- Purpose: a crosswise support for the electrics deck of a field robot that straddles a crop bed.
- Datum: the robot's middle; y across.
- It rests on two rails, each 60 mm wide, centred at y = ±720. One M6 screw holds it to each.
- The deck lies on it and also on neighbouring beams whose tops are 60 mm above the rails. Deck screws: 4.2 mm tapping, at y = ±170 and ±520. Nothing may stand above this face.
- Below hang a camera or a light on each side, on the same kind of screw: cameras at y = ±145 and ±195, lights at y = ±165 and ±435. Both bearers should be alike.
- Load: about 6 kg, three times over for jolts.
- Damp and dusty; 200 a year.

With its top level with the beams, the bearer must be 60 mm high, and that height also gives the stiffness. I choose a 60 × 20 × 2 mm tube in 6061-T6, standing on its narrow side and sawn to 1,500 mm, flush with the rails' outer faces.

For 177 N in the middle of a 1,440 mm span the moment is 64 N m. On 4,195 mm³ that is 15 MPa, and the tube sags about 1.3 mm.

Nothing may stand above the top face, so the M6 heads go inside. A 13 mm hole in the top wall lets the head through, and a 6.6 mm hole below takes the shank. The screw then clamps only the lower wall and cannot crush the tube. The deck, camera and light screws bite into 3.3 mm pilot holes. Every bearer gets the full set, so one drilling jig serves and either bearer fits front or rear.

The part in build123d (millimetres):

```python
"""Deck bearer. Here x runs across the robot (the brief's y) and y points up; the origin is the tube's middle, 30 mm above the rails.

The table of holes also serves other parts; only its "deck_bearer" row is drilled here.
"""

from math import cos, degrees, radians, sin
from build123d import *

CREST_X, CREST_Z, CREST_R, HOLLOW_R = -200, 945, 1100, 2800
TURN_ANGLE = 16
NOSE_ANGLE = 4
S_TURN = CREST_R * radians(TURN_ANGLE)
S_FLAT = S_TURN + HOLLOW_R * radians(TURN_ANGLE - NOSE_ANGLE)
SKIN_HALF, SKIN_STEP, SKIN_T = 640, 30, 1.2
BOW = 20
BOW_DEPTH = SKIN_STEP + SKIN_T + BOW / 2
EDGE_BOW_Y, INNER_BOW_Y = SKIN_HALF - BOW / 2, 210
RIB_SCREWS, SKIN_SCREWS, WING_BOLTS = (200, 280, 400, 480, 560, 700, 800, 920), (-560, -340, -120, 100), (-500, -230, 30, 340, 660, 860)
WING_WALL = 3
WING_PROP = (18, 2)
FAIRING_Y = 780
FAIRING_DEPTH = 150
FAIRING_WALL = 3.1
STOP_AT, ISOLATOR_AT, RESET_AT, PANEL_HOLE = (-15, 610), (55, 608), (15, 487), 22.5
WHEEL_PCD = 100
TUBE_W, TUBE_H, TUBE_WALL = 60, 30, 3
FRAME_Y = 720
RAIL_Z = 635
POST_X = 160
SILL_Z = 185
POST_Z = (RAIL_Z + SILL_Z) / 2
BEAM_BOLTS = (590, FRAME_Y)
BEAM_SLEEVE, RAIL_SLEEVE, BOW_SLEEVE = (16, 2.5, TUBE_H - TUBE_WALL), (10, 1.5, TUBE_H - TUBE_WALL), (10, 1.5, BOW + WING_WALL)  # crush sleeves: diameter, wall, length
PILLARS = [(way * x, z) for x, z in ((POST_X, 430), (POST_X, 525), (110, RAIL_Z), (350, RAIL_Z + 6)) for way in (1, -1)]
PILLAR_L = FAIRING_Y + FAIRING_DEPTH - FAIRING_WALL - FRAME_Y - TUBE_W / 2
COVER_SCREWS = (225, 445, 535)
CANOPY_RAIL = 25
ISOLATOR_Y = 745
ARM_L = 320
ARM_SHORT = 55
ARM_DRAIN_D, ARM_DRAIN_X = 8, ARM_L - ARM_SHORT - 15
BOSS_D = 32
EYE_FLANGE_T = 12
EYE_PCD = 134
EYE_FACE = 3
HUB_FACE = 12
MOTOR_PCD = 100
FLANGE_Z = 94
BEARER_X, BEARER_W, BEARER_WALL, BEARER_HALF = 200, 20, 2, 750
DECK_SCREWS = (-520, -170, 170, 520)
TONGUE_SCREWS = (-100, 100)
RESISTOR_SCREWS = (182, 40)
CAMERA_SCREWS = 50
CAMERA_Y = 170
LIGHT_Y = 300
LIGHT_SCREWS = 270
JOINT_PCD = 92
OUTPUT_Z = 14
OUTPUT_PCD = 50
CARRIER_DOWEL_PCD = 38
COVER_PCD = 96
HOUSING_END = -104
COVER_Z = -108
SHIELD_Z = -111
JOINT_END = -158
DRIVER_PCD = 66
LEAD_R = 33
LEAD_HOLE = 11
SOCKET_R = 22
DOWEL_PRESS = 3.98
DIAMOND_PRESS = 4.98
SHANK_D = 25
NIP = 0.2
ROD_PRESS = 2.98
ROD_SEAT = 9
UP, DOWN = (0, 0, 1), (0, 0, -1)
PITCH = {3: 0.5, 4: 0.7, 5: 0.8, 6: 1, 8: 1.25, 10: 1.5}
TAP_DRILL = {3: 2.5, 4: 3.3, 5: 4.2, 6: 5, 8: 6.8, 10: 8.5}
PILOT = 3.3  # for 4.2 tapping screws


def spot(at, x=0, y=0, z=0):
    return tuple((at * Pos(x, y, z)).position)


def heading(at, x=0, y=0, z=1):
    return [round(v, 6) for v in ((at * Pos(x, y, z)).position - at.position).normalized()]


def wave(s, depth=0.0, y=0.0):
    """The place s along the canopy from its crest and depth under the wings' top: x forward, z outward."""
    at = Pos(CREST_X, y, CREST_Z - CREST_R) * Rot(0, degrees(min(s, S_TURN) / CREST_R), 0) * Pos(0, 0, CREST_R)
    if s > S_TURN:
        at = at * Pos(0, 0, HOLLOW_R) * Rot(0, -degrees((min(s, S_FLAT) - S_TURN) / HOLLOW_R), 0) * Pos(0, 0, -HOLLOW_R)
    return at * Pos(max(s - S_FLAT, 0), 0, -depth)


def ring(pcd, count, start=0):
    return [(pcd / 2 * cos(radians(start + k * 360 / count)), pcd / 2 * sin(radians(start + k * 360 / count))) for k in range(count)]


def corners(length, width):
    return [(x * length / 2, y * width / 2) for x in (1, -1) for y in (1, -1)]


def plain(points, along, d, depth, **more):
    return [dict(at=list(p), along=list(along), d=d, depth=depth, **more) for p in points]


def tapped(points, along, size, depth):
    return plain(points, along, TAP_DRILL[size], depth + 4 * PITCH[size], tap=size, tap_depth=depth)


def level(points, z):
    return [(x, y, z) for x, y in points]


def through_wave(places, depth, d, length, way=DOWN):
    return [h for s in places for h in plain([spot(wave(s, depth))], heading(wave(s), *way), d, length)]


OUTPUT_SCREWS, OUTPUT_DOWELS = ring(OUTPUT_PCD, 6, 30), ring(OUTPUT_PCD, 2)
DRIVER_SCREWS = ring(DRIVER_PCD, 4, 45)
LEAD_WAYS = ring(2 * LEAD_R, 2, 90)
SHIELD_SCREWS, SHIELD_DOWEL, CARRIER_DOWELS = ring(COVER_PCD, 4, 45), ring(COVER_PCD, 1), ring(CARRIER_DOWEL_PCD, 2)
MOTOR_SCREWS, EYE_SCREWS = ring(MOTOR_PCD, 4, 45), ring(EYE_PCD, 6)
HOLES = {
    "top_rail": plain([(x, 0, TUBE_H / 2) for x in (BEARER_X, -BEARER_X)], DOWN, RAIL_SLEEVE[0] + 0.2, 8)
    + plain([(x, 0, -TUBE_H / 2) for x in (BEARER_X, -BEARER_X)], UP, 6.6, 6),
    "post": plain([(z - POST_Z, -TUBE_W / 2, 0) for z in COVER_SCREWS], (0, 1, 0), PILOT, 6),
    "cross_beam": plain([(way * y, 0, TUBE_H / 2) for y in BEAM_BOLTS for way in (1, -1)], DOWN, BEAM_SLEEVE[0] + 0.25, 10)
    + plain([(way * y, 0, -TUBE_H / 2) for y in BEAM_BOLTS for way in (1, -1)], UP, 11, 8)
    + plain([(y, TUBE_W / 2, 0) for y in (ISOLATOR_Y, -ISOLATOR_Y)], (0, -1, 0), 9, 8)
    + plain([(y, -TUBE_W / 2, 0) for y in (ISOLATOR_Y, -ISOLATOR_Y)], (0, 1, 0), 20, 10)
    + plain([(y, TUBE_W / 2, 0) for y in TONGUE_SCREWS], (0, -1, 0), PILOT, 6)
    + plain(level([(way * CAMERA_SCREWS / 2, 0) for way in (1, -1)] + corners(*RESISTOR_SCREWS), TUBE_H / 2), DOWN, PILOT, 6),
    "deck_bearer": plain([(y, TUBE_W / 2, 0) for y in (FRAME_Y, -FRAME_Y)], (0, -1, 0), 13, 8)
    + plain([(y, -TUBE_W / 2, 0) for y in (FRAME_Y, -FRAME_Y)], (0, 1, 0), 6.6, 6)
    + plain([(y, TUBE_W / 2, 0) for y in DECK_SCREWS], (0, -1, 0), PILOT, 5)
    + plain([(side * y + way * pitch / 2, -TUBE_W / 2, 0) for y, pitch in ((CAMERA_Y, CAMERA_SCREWS), (LIGHT_Y, LIGHT_SCREWS)) for side in (1, -1) for way in (1, -1)], (0, 1, 0), PILOT, 5),
    "arm_tube": plain([(0, 0, TUBE_H / 2)], DOWN, BOSS_D, TUBE_H + 12),
    "arm_drains": [h for way in (1, -1) for h in plain([(ARM_DRAIN_X, way * TUBE_W / 2, 0)], (0, -way, 0), ARM_DRAIN_D, 6)],
    "pillar": tapped([(0, 0, PILLAR_L)], DOWN, 6, 15),
    "hub_housing": plain(level(MOTOR_SCREWS + EYE_SCREWS, HUB_FACE), DOWN, 6.6, HUB_FACE + 2),
    "eye_ring": tapped(level(EYE_SCREWS, EYE_FACE), DOWN, 6, EYE_FLANGE_T + 2),
    "axle": tapped(level(ring(WHEEL_PCD, 4, 45), FLANGE_Z), DOWN, 10, 14),
    "joint_housing": tapped(level(ring(JOINT_PCD, 6, 30), -10 - NIP), DOWN, 4, 10) + tapped(level(SHIELD_SCREWS, HOUSING_END), UP, 4, 10)
    + plain(level(SHIELD_DOWEL, HOUSING_END), UP, 2.8, 7, ream=2.98),
    "joint_cap": plain(level(ring(JOINT_PCD, 6, 30), 0), DOWN, 4.5, 13, countersink=9.4) + tapped(level(ring(JOINT_PCD, 6), 0), DOWN, 5, 12),
    "output_hub": tapped(level(OUTPUT_SCREWS, OUTPUT_Z), DOWN, 5, 12) + plain(level(OUTPUT_DOWELS, OUTPUT_Z), DOWN, 3.8, 9, ream=DOWEL_PRESS)
    + plain(level(CARRIER_DOWELS[:1], NIP - 26), UP, 3.8, 9, ream=DOWEL_PRESS) + plain(level(CARRIER_DOWELS[1:], NIP - 26), UP, 4.8, 9, ream=DIAMOND_PRESS),
    "rod_seat": plain([(0, 0, NIP - 26)], UP, 2.8, ROD_SEAT + 1, ream=ROD_PRESS),
    "motor_shield": tapped(level(DRIVER_SCREWS, SHIELD_Z), UP, 3, 11) + plain(level(LEAD_WAYS, SHIELD_Z), UP, LEAD_HOLE, 15)
    + plain(level(SHIELD_SCREWS, HOUSING_END), DOWN, 4.5, 6) + plain(level(SHIELD_DOWEL, HOUSING_END), DOWN, 3.3, 6),
    "joint_cover": plain([(-SOCKET_R, 0, JOINT_END)], UP, 14.5, 14, tap=16, tap_depth=9, pitch=1.5) + plain(level(SHIELD_SCREWS, COVER_Z), DOWN, 4.5, 7),
    "buffer_pin": tapped([(0, 0, 0)], UP, 8, 13),
    "spring_post": tapped([(0, 0, 0)], UP, 6, 13),
    "hoe_shank": plain([(0, SHANK_D / 2, 0)], (0, -1, 0), 4.1, SHANK_D + 2),
    "spring_pin": tapped([(0, 0, 0)], UP, 5, 10),
    "antenna_stud": tapped([(0, 0, 0)], UP, 6, 12),
    "canopy_rail": plain([(y, 0, CANOPY_RAIL / 2) for y in (ISOLATOR_Y, -ISOLATOR_Y)], DOWN, 14, 7)
    + plain([(y, 0, -CANOPY_RAIL / 2) for y in (ISOLATOR_Y, -ISOLATOR_Y)], UP, 8.5, 6)
    + plain([(way * y, 0, CANOPY_RAIL / 2) for y in (INNER_BOW_Y, EDGE_BOW_Y) for way in (1, -1)], DOWN, 4, 5),
    "edge_bow": through_wave(RIB_SCREWS, SKIN_STEP + SKIN_T, 4.5, 5) + through_wave(RIB_SCREWS, BOW_DEPTH + BOW / 2, 9, 5, UP)
    + through_wave(SKIN_SCREWS, SKIN_STEP + SKIN_T, PILOT, 5) + plain([spot(wave(s, BOW_DEPTH, -BOW / 2)) for s in WING_BOLTS], (0, 1, 0), BOW_SLEEVE[0] + 0.3, BOW + 3),
    "wing_prop": plain([(-WING_PROP[0] / 2, 0, 12)], (1, 0, 0), 3, 4),  # vent
    "rib": through_wave(RIB_SCREWS, SKIN_STEP, PILOT, 5, UP),
    "side_fairing": plain(level(PILLARS, FAIRING_DEPTH), DOWN, 9, 8) + plain(level([STOP_AT, ISOLATOR_AT, RESET_AT], FAIRING_DEPTH), DOWN, PANEL_HOLE, 12),
}


def drill(holes):
    """Cuts a table of holes in the open part: each with its point, threads at their major diameter."""
    tools = []
    for h in holes:
        mouth, r = Plane(h["at"], z_dir=h["along"]), h.get("ream", h["d"]) / 2
        tools += [Solid.make_cylinder(r, h["depth"] + 0.5, mouth.offset(-0.5)), Solid.make_cone(h["d"] / 2, 0, 0.3 * h["d"], mouth.offset(h["depth"]))]
        if "tap" in h:
            tools.append(Solid.make_cylinder(h["tap"] / 2, h["tap_depth"], mouth))
        if "countersink" in h:
            tools.append(Solid.make_cone(h["countersink"] / 2, 0, h["countersink"] / 2, mouth))
    for tool in tools:
        add(tool, mode=Mode.SUBTRACT)


w = TUBE_W
h = BEARER_W
wall = BEARER_WALL
x0 = -BEARER_HALF
x1 = BEARER_HALF
holes = HOLES["deck_bearer"]

with BuildPart() as part:
    with BuildSketch(Plane.YZ.offset(x0)):
        Rectangle(w, h)
        Rectangle(w - 2 * wall, h - 2 * wall, mode=Mode.SUBTRACT)
    extrude(amount=x1 - x0)
    drill(holes)

result = part.part
```
